Where a bundle of six wires, about 4 mm thick, passes through a robot's hollow joint, it has to be held well away from the joint so that it can twist over a long length. The holding point is 125 mm from the mounting wall, measured along the joint's axis, and about 30 mm off that axis. Two M4 screws come through the wall from its far side, 22 mm from the axis and 15° either side of the bracket's middle; no spanner reaches the near side. The wires pull with up to 5 N. Each robot has two such places, so 3,000 are needed a year.

A wall fixing and a holding point 125 mm away make an L, so I bend one from 1.9 mm DC01 sheet after laser cutting.

The foot is 24 mm wide and has two 5.4 mm holes for clinched M4 nuts. The screws can then be driven from the far side with nothing to hold.

The tongue rises 33 mm from the axis and is 133 mm long, so the bundle lies against its inner face at about 30 mm. It is 14 mm wide. A pull of 5 N at the tie bends it with 5 × 125 = 625 N mm, and its section modulus is 14 × 1.9² / 6 = 8.4 mm³, which gives 74 MPa.

Two round notches in the edges, at 125 mm, keep the cable tie from sliding along the tongue.

The part in build123d (millimetres):

```python
"""Long cable bracket."""

import math
from collections import namedtuple
from build123d import *

CLINCH_NUTS = {3: (4.2, 6.3, 1.5), 4: (5.4, 7.9, 2)}  # shank, body and height
SHEET = 1.9
UP = (Align.CENTER, Align.CENTER, Align.MIN)


def polar(radius, angle):
    return radius * math.cos(math.radians(angle)), radius * math.sin(math.radians(angle))


Y = Vector(0, 1, 0)
Z = Vector(0, 0, 1)
TIE_BRACKET_R = 22
TIE_BRACKET_W = 14
TIE_FOOT, TIE_SCREW_SPREAD = (14, 24), 15
LONG_TONGUE_R, LONG_TONGUE_L, LONG_TIE_AT = 33, 133, 125  # from the joint's axis to the tongue's inner face; from the wall to the tongue's end, and to the cable tie


def disc(d, low, high, at=Plane.XY, points=((0, 0),), mode=Mode.ADD):
    """Cylinders between two levels of a plane."""
    with Locations(at.offset(low)), Locations(*points):
        Cylinder(d / 2, high - low, align=UP, mode=mode)


def block(xs, ys, zs, mode=Mode.ADD):
    with Locations((min(xs), min(ys), min(zs))):
        Box(abs(xs[1] - xs[0]), abs(ys[1] - ys[0]), abs(zs[1] - zs[0]), align=Align.MIN, mode=mode)


def bracket_points(angle=0):
    return [polar(TIE_BRACKET_R, angle + side * TIE_SCREW_SPREAD) for side in (-1, 1)]


Fold = namedtuple("Fold", "corners t radius")  # corners: of the sheet's middle line


def folded(fold, low, high):
    corners, t, radius = fold
    points = [Vector(*corner) for corner in corners]
    normals = [Z.cross((b - a).normalized()) for a, b in zip(points, points[1:])]
    mitres = [(a + b) / (1 + a.dot(b)) * t / 2 for a, b in zip(normals[:1] + normals, normals + normals[-1:])]
    with BuildSketch(Plane.XZ.offset(-high)) as profile:
        Polygon(*(p - m for p, m in zip(points, mitres)), *(p + m for p, m in zip(points[::-1], mitres[::-1])), align=None)
        for k in range(1, len(points) - 1):
            inward = mitres[k] * math.copysign(1, normals[k - 1].cross(normals[k]).Z)
            fillet(profile.vertices().sort_by_distance(points[k] + inward)[0], radius)
            fillet(profile.vertices().sort_by_distance(points[k] - inward)[0], radius + t)
    extrude(profile.sketch, amount=high - low, dir=-Y)


def pierce(d, points, at=Plane.XY, reach=4):
    disc(d, -reach, reach, at, points, Mode.SUBTRACT)


LONG_TIE_FOLD = Fold([(TIE_BRACKET_R - TIE_FOOT[0] / 2, SHEET / 2), (LONG_TONGUE_R + SHEET / 2, SHEET / 2), (LONG_TONGUE_R + SHEET / 2, LONG_TONGUE_L)], SHEET, SHEET)
fold = LONG_TIE_FOLD
tie_at = LONG_TIE_AT

tongue, length = fold.corners[-1]
neck = TIE_BRACKET_R + math.copysign(TIE_FOOT[0] / 2, tongue - TIE_BRACKET_R)
with BuildPart() as bracket:
    folded(fold, -TIE_FOOT[1] / 2, TIE_FOOT[1] / 2)
    for side in (-1, 1):
        block((neck, 2 * tongue - neck), (side * TIE_BRACKET_W / 2, side * TIE_FOOT[1]), (0, length), Mode.SUBTRACT)
    pierce(5, [(s * (TIE_BRACKET_W / 2 + 0.5), tie_at) for s in (-1, 1)], Plane.YZ.offset(tongue))
    pierce(CLINCH_NUTS[4][0], bracket_points())

result = bracket.part
```
